Each cheek of a robot's wrist is an open, greased gear pocket that needs a lid, sealed to IP54 on a gasket 1.25 mm thick when pressed. The cheek's rim is a circle of 100 mm radius round the bend axis with a tail 120 mm wide, rounded about a point 210 mm behind; its M5 threads lie at (−215, ±52), (−150, ±52) and (−262, 0), and every 45° from −135° to 135° on a 92 mm radius. Shaft ends stop 0.5 mm below the rim. The lid must also offer a grease outlet for an M10 × 1 plug, and a flat for a hose clamp with two M6 screws 54 mm apart, centred 190 mm behind the axis, on a line across the tail that is turned by 20° clockwise as seen from outside. Two fit one robot, 2,000 a year.

One casting serves both cheeks, so one pattern makes all 2,000; where no hose runs, the clamp flat stays empty. A356 keeps weight off the end of the arm, and sand casting gives the bosses and hollows without cutting them from plate.

The lid follows the rim and is 8 mm thick, with a crown of 13 mm over the bend axis. Flat, it would clear the shaft ends by only 1.75 mm. The underside is therefore hollowed 2 mm along the tail and 6 mm under the crown.

The joint face is milled. Twelve countersunk holes sit in shallow spot faces, so no screw head stands out. The grease outlet is tapped through a small boss 125 mm behind the axis.

The clamp pad stands 21 mm above the joint. Its M6 holes have 12 mm of thread and end 3 mm short of the hollow, so no grease leaks past the screws.

The part in CadQuery (millimetres):

```python
"""Wrist cover."""

import math
import cadquery as cq

STOCK, DRAFT = 3, 2  # machining stock and draft of the castings


def polar(r, angle):
    return r * math.cos(math.radians(angle)), r * math.sin(math.radians(angle))


def grid(xs, ys):
    return [(x, y) for x in xs for y in ys]


TRANSFER_GEAR_D = 2.5 * 28
CHEEK_R = 100
CHEEK_H = 60
CROSS_X = -3 * TRANSFER_GEAR_D  # centre of the tail's round end, from the bend axis
COVER_SPOTS = grid((-215, -150), (-52, 52)) + [(CROSS_X - 52, 0)] + [polar(CHEEK_R - 8, a) for a in range(-135, 136, 45)]
COVER_T, COVER_CROWN = 8, 13
HOSE_CLAMP_SPOTS = [(0, -27), (0, 27)]


def oblong(length, width, radius):
    return cq.Sketch().rect(length, width).vertices().fillet(radius)


def turn(profile, origin=(0, 0, 0)):
    """A profile of (radius, height) corners, revolved about the vertical through the origin."""
    return cq.Workplane("XZ", origin=origin).polyline(profile).close().revolve(360, (0, 0, 0), (0, 1, 0))


def keyhole(z, radius, half, corner=30):
    """A cheek's outline: round at the bend axis, with a round-ended tail to the rear."""
    x = -math.sqrt((radius + corner) ** 2 - (half + corner) ** 2)
    share = radius / (radius + corner)
    neck_x, neck_y = x * share, (half + corner) * share
    return (
        cq.Workplane("XY", origin=(0, 0, z))
        .moveTo(CROSS_X, half)
        .lineTo(x, half)
        .tangentArcPoint((neck_x, neck_y), relative=False)
        .threePointArc((radius, 0), (neck_x, -neck_y))
        .tangentArcPoint((x, -half), relative=False)
        .lineTo(CROSS_X, -half)
        .threePointArc((CROSS_X - half, 0), (CROSS_X, half))
        .close()
        .val()
    )


COVER_CLAMP_SEAT = cq.Plane((-190, 0, 21), (*polar(1, -20), 0), (0, 0, 1))

# casting
plate = cq.Solid.makeLoft([keyhole(-2, CHEEK_R - 0.4, CHEEK_H - 0.4), keyhole(COVER_T, CHEEK_R, CHEEK_H)])
crown = (
    turn([(0, COVER_T - 1), (CHEEK_R - 15, COVER_T - 1), (CHEEK_R - 19, COVER_CROWN), (0, COVER_CROWN)])
    .faces(">Z").edges().fillet(4)
)
clamp_base = (
    cq.Workplane(COVER_CLAMP_SEAT).workplane(offset=-15)
    .placeSketch(oblong(22, 68, 10))
    .extrude(17, taper=5)
)
# a cast boss under a face that is machined
grease_boss = turn(
    [(0, 2), (13, 2), (13 + 6 * math.tan(math.radians(DRAFT)), -4), (0, -4)],
    origin=(-125, 0, COVER_T + 2),
)
round_hollow = (
    turn([(0, -2), (CHEEK_R - 25, -2), (CHEEK_R - 29, 6), (0, 6)])
    .faces(">Z").edges().fillet(3)
)
# drawn at its floor, widening toward the joint face
draw = 4 * math.tan(math.radians(5))
tail_hollow = (
    cq.Workplane(cq.Plane((-152, 0, 2), (1, 0, 0), (0, 0, -1)))
    .placeSketch(oblong(200 - 2 * draw, 80 - 2 * draw, 38 - draw))
    .extrude(4, taper=-5)
)
cover = (
    cq.Workplane(obj=plate)
    .union(crown)
    .union(clamp_base)
    .union(grease_boss)
    .cut(round_hollow)
    .cut(tail_hollow)
)

# joint face
cover = cover.cut(
    cq.Workplane("XY", origin=(-84, 0, -STOCK - 1)).box(384, 206, STOCK + 1, centered=(True, True, False))
)

# screws
screw_seats = cq.Workplane("XY", origin=(0, 0, COVER_T - 1)).pushPoints(COVER_SPOTS).circle(13 / 2).extrude(COVER_CROWN)
cover = (
    cover.cut(screw_seats)
    .copyWorkplane(cq.Workplane("XY", origin=(0, 0, COVER_T - 1)))
    .pushPoints(COVER_SPOTS)
    .cskHole(5.5, 11.2, 90)
)

# grease
cover = (
    cover.copyWorkplane(cq.Workplane("XY", origin=(-125, 0, COVER_T + 4)))
    .pushPoints([(0, 0)])
    .cboreHole(10, 18, 2)
)

# clamp pad
cover = cover.cut(cq.Workplane(COVER_CLAMP_SEAT).circle(72 / 2).extrude(4))

# clamp screws
clamp_screw = turn(
    [(0, 0), (3, 0), (3, -12), (2.5, -12), (2.5, -15), (0, -15 - 2.5 / math.tan(math.radians(70)))]
).val()
cover = cover.cut(
    cq.Workplane(COVER_CLAMP_SEAT)
    .pushPoints(HOSE_CLAMP_SPOTS)
    .eachpoint(lambda loc: clamp_screw.moved(loc), useLocalCoordinates=True)
)

result = cover
```
